- Keeps a centrifuge lid on its knob, and takes the lid along when the knob rises.
- Datum: lower end of the knob's neck, height 0.
- Neck: thread M38 x 1 up to 4.5, then a relief to a shoulder at 6.5; 39.9 mm in diameter above that.
- Lid: boss 48 mm outside, 40 mm bore, lower end at 6.8. It must stay free to turn on the neck.
- Rotor floor: 9.5 below the datum when the lid is locked.
- Load: the lid's weight, under 4 N, and the drag of a seal that sticks after a run.
- Must not open or loosen at 13,100 rpm.
- Wetted by leaks; ethanol, 121 °C steam.
- One per rotor, 1,000 rotors a year.

A snap ring on the outside of the neck would be the small answer, but spin pulls such a ring open. A closed threaded ring can't open: its own hoop stress is only 2,700 × 1,372² × 0.024² = 3 MPa, so 6061-T6 is ample.

The ring is 6.5 mm high and tightens against the neck's shoulder, not against the lid. That leaves the lid 0.3 mm of play to turn in. Its 48 mm outside matches the boss, so the whole end face of the boss can rest on it.

Two flats, 46 mm apart, take a spanner. They cover only the lower 3.4 mm, and the ring stays round above them. It is turned, bored and threaded from tube, and the flats are milled afterwards. The outer edges are chamfered 0.5 mm.

The part in FreeCAD (millimetres):

```python
"""Knob nut."""

import FreeCAD as App
import Part
from FreeCAD import Vector

EDGE = 0.5
BOSS_D = 48
RING_NUT_H, RING_NUT_AF, FLAT_H = 6.5, 46, 3.4  # keeps the lid on the knob; a closed ring, which spin can't open
NECK_THREAD_D = 38


def ring(outer, bore, height):
    return Part.makeCylinder(outer / 2, height).cut(Part.makeCylinder(bore / 2, height))


nut = ring(BOSS_D, NECK_THREAD_D, RING_NUT_H)
rims = [e for e in nut.Edges if isinstance(e.Curve, Part.Circle) and e.Curve.Radius > NECK_THREAD_D / 2 + EDGE]
nut = nut.makeChamfer(EDGE, rims)
for x in (RING_NUT_AF / 2, -RING_NUT_AF / 2 - BOSS_D):
    nut = nut.cut(Part.makeBox(BOSS_D, BOSS_D, 2 * FLAT_H, Vector(x, -BOSS_D / 2, -FLAT_H)))

result = nut
Part.show(result)
```
